Design the hidden half of a roller row for a double-row omni wheel; 600 a year. Datum: the wheel axis and the joint plane with the row's other half, z pointing toward the second row.

- Rollers: nine, 19 across, with bushes 19.2 long on 3 x 24 pins. The pins lie in the joint plane, tangent at radius 41.3, at 20° + 40°k.
- M2.5 screws from the other half at radius 40 (0° + 40°k) need their nuts, 5 across flats and 2 high, held here.
- The other half has three pegs, 3 across and 1.4 high, at radius 27.5 (0, 120, 240°). One peg bears its gate's scar. Between the pegs, at radius 27.5 (30, 150, 270°), it has pockets 4 across and 0.6 deep for the scar of this part's gate.
- Three brass sleeves, 7 across with a knurled collar 8 x 3 at mid-length, run from z = -2.0 to 9.75 at radius 18 (0, 120, 240°). They carry the row. M5 screws through them, at 2.5 N m, clamp both rows to the hub. Each sleeve passes 49 N sideways at peak torque, without play.
- The second row begins at z = 9.75. Only the sleeves may touch it.
- Hub spigot: 23.85.

Play at the sleeves would turn into knocking at every reversal, so the part is injection moulded round them in PA6-GF30. The nylon closes on both sides of each knurled collar and locks the sleeve along its axis and in rotation.

A disc 97 mm across and 3.5 mm thick carries the roller pockets and half-round pin grooves. From it a boss 48 mm across rises to z = 9.45. That is 0.3 mm short of the sleeves' ends, so the clamping force goes through brass only and the nylon can't creep under it.

Solid, that boss would sink and warp as it cooled. I core it out from its open end and leave walls of about 2.2 mm round the bore, the rim and the sleeves. Three more holes of 7 mm lie between the sleeves.

The nuts drop into hexagonal pockets 2 mm deep, which keep them from turning. The peg holes are 3.15 mm wide and 2 mm deep, so the pegs never bottom, even with a gate scar of up to 0.6 mm on one, and the halves close flat. This part's own gate sits on the joint plane at radius 27.5 and 30°, where a pocket in the other half clears its scar.

The part in CadQuery (millimetres):

```python
"""Carrier back."""

import math
import cadquery as cq

WHEEL_R = 50.8
ROLLERS = 9
ROLLER_D = 19
ROLLER_AT = WHEEL_R - ROLLER_D / 2
PIN_D, PIN_L, PIN_PLAY = 3, 24, 0.6
ROWS = (177, 196.5)
CARRIER_D, CARRIER_T, CARRIER_ROOT = 97, 3.5, 1
POCKET_W, POCKET_AT, POCKET_R = 19.6, 31.2, 3.5  # the round corners leave each spoke a neck of 4.9, which bears the peak torque with under 30 MPa
FLARE_AT, FLARE = 43, 22  # beyond the pin the pocket's walls open by this angle: with the payload and the peak torque the bulging tread stays 0.7 off the spoke
RECESS_DEEP = 1.8
BOLT_PCD = 36
SLEEVE_D = 7
SLEEVE_EDGE = 0.2
SLEEVE_COLLAR = (8, 3)  # knurled; it locks the sleeve in the nylon both ways
SLEEVE_PROUD = 0.3  # both ends stand out of the nylon by more than it scatters: the M5 screws, at 2.5 N m, clamp metal only, head on sleeve on sleeve on hub
PEG_D, PEG_H, PEG_AT, PEG_PLAY = 3, 1.4, 27.5, 0.15  # three pegs clock each face on its back
SCAR_ROOM = 0.6
SPOKE_SCREW_R = 40
SPOKE_HOLE = 2.7
NUT_AF, NUT_H = 5, 2
SPACER_D, SPACER_H, SPACER_WALL = 48, (ROWS[1] - ROWS[0]) / 2 - SLEEVE_PROUD, 2.2  # the boss between the rows
CARRIER_BORE, MOULD_DRAFT = 24, 1
SLEEVE_OUT = CARRIER_T - RECESS_DEEP + SLEEVE_PROUD  # beyond the face on which the halves meet
SLEEVE_L = SLEEVE_OUT + SPACER_H + SLEEVE_PROUD


def polar(angle, out, aside=0):
    """A place in plan: so far out toward that angle, and so far to its left."""
    c, s = math.cos(math.radians(angle)), math.sin(math.radians(angle))
    return (out * c - aside * s, out * s + aside * c)


WHEEL_BOLTS, SPARE_HOLES = ([polar(start + 120 * k, BOLT_PCD / 2) for k in range(3)] for start in (0, 60))  # in line with spokes, and with rollers


def around(shape, radius, count, start=0):
    """Copies of a shape, evenly spaced and turned about z."""
    return cq.Workplane().polarArray(radius, start, 360, count).eachpoint(lambda loc: shape.moved(loc))


def at_places(shape, places):
    """Copies of a shape at places in plan."""
    return cq.Workplane().pushPoints(places).eachpoint(lambda loc: shape.moved(loc))


def roller_pocket(height, grow=0):
    """The room for one roller, in plan: the bush bears on the straight part of each wall."""
    side, root, r = POCKET_W / 2 + grow, POCKET_AT - grow, POCKET_R + grow
    flare_at = FLARE_AT - grow * math.tan(math.radians(FLARE / 2))
    reach = polar(FLARE, ROLLER_D / 2)
    tip = (flare_at + reach[0], side + reach[1])
    return (
        cq.Workplane(origin=(0, 0, height))
        .moveTo(flare_at, -side)
        .lineTo(tip[0], -tip[1])
        .lineTo(*tip)
        .lineTo(flare_at, side)
        .lineTo(root + r, side)
        .tangentArcPoint((root, side - r), relative=False)
        .lineTo(root, -side + r)
        .tangentArcPoint((root + r, -side), relative=False)
        .close()
        .val()
    )


def carrier_disc():
    """What both halves of a roller carrier share; they meet at z = 0."""
    lean = math.tan(math.radians(MOULD_DRAFT))
    pocket = cq.Solid.makeLoft([roller_pocket(0), roller_pocket(CARRIER_T, CARRIER_T * lean)], True)
    pin = cq.Workplane("XZ").circle(PIN_D / 2).extrude((PIN_L + PIN_PLAY) / 2, both=True).val()
    screw_hole = cq.Solid.makeCone(SPOKE_HOLE / 2, SPOKE_HOLE / 2 + CARRIER_T * lean, CARRIER_T)
    return (
        cq.Workplane(obj=cq.Solid.makeCone(CARRIER_D / 2, CARRIER_D / 2 - CARRIER_T * lean, CARRIER_T))
        .faces(">Z")
        .edges()
        .chamfer(0.4)
        .cut(around(pocket, 0, ROLLERS, 180 / ROLLERS))
        .cut(around(pin, ROLLER_AT, ROLLERS, 180 / ROLLERS))
        .cut(around(screw_hole, SPOKE_SCREW_R, ROLLERS))
    )


def carrier_holes(height, *sets):
    """The bore, and sets of three holes, each given by its diameter and places."""
    grow = height * math.tan(math.radians(0.75 * MOULD_DRAFT))
    holes = cq.Workplane(obj=cq.Solid.makeCone(CARRIER_BORE / 2, CARRIER_BORE / 2 + grow, height))
    for d, places in sets:
        holes = holes.union(at_places(cq.Solid.makeCone(d / 2, d / 2 + grow, height), places))
    return holes


def peg_holes():
    deep, r = PEG_H + SCAR_ROOM, (PEG_D + PEG_PLAY) / 2
    return around(cq.Solid.makeCone(r, r - deep * math.tan(math.radians(MOULD_DRAFT)), deep), PEG_AT, 3)


def spacer_pockets():
    """They keep the wall of the boss between the rows even."""
    deep = SPACER_H - SPACER_WALL
    inner, outer, boss, lean = CARRIER_BORE / 2 + SPACER_WALL, SPACER_D / 2 - SPACER_WALL, SLEEVE_COLLAR[0] / 2 + SPACER_WALL, deep * math.tan(math.radians(MOULD_DRAFT))
    bolt_boss = cq.Solid.makeCone(boss + lean, boss, deep, cq.Vector(0, 0, SPACER_WALL))
    pocket = (
        cq.Workplane("XZ")
        .polyline([(inner + lean, SPACER_WALL), (outer - lean, SPACER_WALL), (outer, SPACER_H), (inner, SPACER_H)])
        .close()
        .revolve(360, (0, 0, 0), (0, 1, 0))
        .cut(around(bolt_boss, BOLT_PCD / 2, 6))
        .solids(">Y")
        .edges()
        .filter(lambda e: e.BoundingBox().zlen > deep / 2)
        .fillet(1)
    )
    return around(pocket.val(), 0, 6)


def hexagon(flat, height):
    """A hexagon with a corner on x, given by the distance from its centre to a flat."""
    corner = flat / math.cos(math.radians(30))
    return cq.Wire.makePolygon([cq.Vector(*polar(60 * k, corner), height) for k in range(6)], close=True)


def nut_pockets():
    flat, lean = NUT_AF / 2 + 0.05, NUT_H * math.tan(math.radians(MOULD_DRAFT))
    nut = cq.Solid.makeLoft([hexagon(flat, CARRIER_T - NUT_H), hexagon(flat + lean, CARRIER_T)], True)
    return around(nut, SPOKE_SCREW_R, ROLLERS)


def sleeve_outside():
    collar = cq.Workplane(origin=(0, 0, SLEEVE_L / 2 - SLEEVE_OUT)).cylinder(SLEEVE_COLLAR[1], SLEEVE_COLLAR[0] / 2)
    return (
        cq.Workplane(origin=(0, 0, -SLEEVE_OUT))
        .circle(SLEEVE_D / 2)
        .extrude(SLEEVE_L)
        .edges("%CIRCLE")
        .chamfer(SLEEVE_EDGE)
        .union(collar)
    )


bolts = WHEEL_BOLTS
spares = SPARE_HOLES

back = (
    carrier_disc()
    .union(cq.Workplane(obj=cq.Solid.makeCone(SPACER_D / 2 + 0.2, SPACER_D / 2, SPACER_H)))
    .edges("%CIRCLE")
    .filter(lambda e: abs(e.radius() - SPACER_D / 2) < 1 and abs(e.Center().z - CARRIER_T) < 0.1)
    .fillet(CARRIER_ROOT)
    .cut(spacer_pockets())
    .cut(nut_pockets())
    .cut(carrier_holes(SPACER_H, (SLEEVE_D, spares)))
    .cut(peg_holes())
    .cut(at_places(sleeve_outside().val(), bolts))
)

result = back
```
